- Holds the forward lamps on the left side of a small drone and cools them.
- Datum: the front M3 thread in the hull's flat side. Directions: outward, forward, up. A second thread is 9 behind.
- Lamp board: 42 wide × 27 high, of 1.6 FR4, facing forward. Its back is 18.5 ahead, its centre 23.5 outward and 7 below. Two M2 screws sit 37 apart, with nuts behind.
- One more light bar, 30.5 × 6.4, goes above the board and leans back 35°.
- Four bars in all take 10.8 W. The rotor draws air past them whenever they burn.
- Keep clear of a round motor mount, 25 across, centred 46 outward and 2 ahead.
- 30 a year. Weight counts.

The bracket is both mount and heat sink, so it is aluminium: 1.5 mm 5052 sheet, laser-cut, folded and anodised black. Two bends make the whole shape.

A flange lies along the hull and takes the two M3 screws. It turns outward into a panel whose front face meets the board's back and takes up the heat that comes through the board. The panel's back stays 2.5 mm ahead of the motor mount.

The upper edge bends back by 35° into a lip 11 mm long for the fourth bar. Panel and lip start 5 mm outside the hull where they fold, which keeps this bend clear of the flange's. Both bends have a 1.5 mm inside radius. The board's inner M2 hole ends only 0.8 mm from the flange's bend, and folding would pull it out of round. So it is drilled after folding, before the anodising. The program draws the finished bracket with this hole, which is left out of the flat pattern for the laser.

Leaving out the face on the hull, about 4,400 mm² of bracket and lamps meets the air. At 50 W/m²K in the rotor's draught, 10.8 W warms it by 10.8 / (50 × 0.0044) = 49 K on average.

The three bars on the board run hotter, because FR4 conducts only 0.3 W/mK. About 4.4 W of their 8.1 W leaves through the board, which takes 4.4 × 0.0016 / (0.3 × 0.00113) = 21 K. With the lip's 2.7 W the bracket itself warms by 7.1 / (50 × 0.0033) = 43 K, so these bars stand about 64 K above the air. This counts their light as heat, which reads too high, and spreads the heat over the whole board though it crowds under the bars, which reads too low. A board of the same size with an aluminium core would bring them back to about 49 K. That needs a test, measured at the bars.

CAD program (CadQuery, mm):

```python
"""Left lamp bracket. The origin lies 34 inward of the front M3 thread, 78 behind and 45 below it; -x is outward, +y forward, +z up."""

from math import cos, radians, sin, tan
import cadquery as cq

SIDES = (1, -1)
CLEAR = {2: 2.4, 3: 3.4, 4: 4.5, 5: 5.5, 6: 6.6, 8: 9}  # clearance holes
BODY_HALF = 34
SHEET_T, SHEET_R = 1.5, 1.5
LAMP_SIZE, LAMP_SCREW_X = (42, 27), 18.5
SIDE_LAMP_X, SIDE_LAMP_Y, SIDE_LAMP_Z = 57.5, 96.5, 38
LIP_Z, LIP_LEAN, LIP_LENGTH = 52.5, 35, 11
FLANGE_SCREW_YS, FLANGE_SCREW_Z = (69, 78), 45


def polar(radius, angle):
    return radius * cos(radians(angle)), radius * sin(radians(angle))


def bend(sheet, axis, outside, inside):
    """Round the two corners of a fold that runs along the given axis."""
    for corner, radius in ((outside, SHEET_R + SHEET_T), (inside, SHEET_R)):
        sheet = sheet.edges(f"|{axis}").edges(cq.selectors.NearestToPointSelector(corner)).fillet(radius)
    return sheet


def make_left_lamp_bracket():
    """A panel for the board, a flange back along the hull, and a lip that leans back for one more row of emitters."""
    half, low = SHEET_T / 2, SIDE_LAMP_Z - LAMP_SIZE[1] / 2
    outer, back_y = SIDE_LAMP_X + LAMP_SIZE[0] / 2, SIDE_LAMP_Y - SHEET_T
    flange_x, flange_end = BODY_HALF + SHEET_T, FLANGE_SCREW_YS[0] - 5

    panel = (
        cq.Workplane("XY", origin=(0, 0, low))
        .polyline([
            (-BODY_HALF, flange_end),
            (-BODY_HALF, SIDE_LAMP_Y),
            (-outer, SIDE_LAMP_Y),
            (-outer, back_y),
            (-flange_x, back_y),
            (-flange_x, flange_end),
        ])
        .close()
        .extrude(LIP_Z - 2.5 - low)
    )
    panel = bend(panel, "Z", (-BODY_HALF, SIDE_LAMP_Y, low), (-flange_x, back_y, low))

    # the lip's length is measured along the middle of the sheet
    knee = LIP_Z - half * tan(radians(LIP_LEAN / 2))
    inner_knee = LIP_Z - SHEET_T * tan(radians(LIP_LEAN / 2))
    lip_y, lip_z = polar(LIP_LENGTH, 90 + LIP_LEAN)
    tip_y, tip_z = SIDE_LAMP_Y - half + lip_y, knee + lip_z
    dy, dz = polar(half, LIP_LEAN)
    lip = (
        cq.Workplane("YZ", origin=(-outer, 0, 0))
        .polyline([
            (SIDE_LAMP_Y, low),
            (SIDE_LAMP_Y, LIP_Z),
            (tip_y + dy, tip_z + dz),
            (tip_y - dy, tip_z - dz),
            (back_y, inner_knee),
            (back_y, low),
        ])
        .close()
        .extrude(outer - BODY_HALF - 5)
    )
    lip = bend(lip, "X", (-outer, SIDE_LAMP_Y, LIP_Z), (-outer, back_y, inner_knee))

    flange_holes = (
        cq.Workplane("YZ", origin=(-BODY_HALF, 0, 0))
        .pushPoints([(y, FLANGE_SCREW_Z) for y in FLANGE_SCREW_YS])
        .circle(CLEAR[3] / 2)
        .extrude(1.5 * SHEET_T, both=True)
    )
    lamp_holes = (  # the inner one is left out of the flat pattern and drilled after folding
        cq.Workplane("XZ", origin=(0, SIDE_LAMP_Y, 0))
        .pushPoints([(-SIDE_LAMP_X + i * LAMP_SCREW_X, SIDE_LAMP_Z) for i in SIDES])
        .circle(CLEAR[2] / 2)
        .extrude(1.5 * SHEET_T, both=True)
    )
    return panel.union(lip).cut(flange_holes).cut(lamp_holes)


result = make_left_lamp_bracket()
```
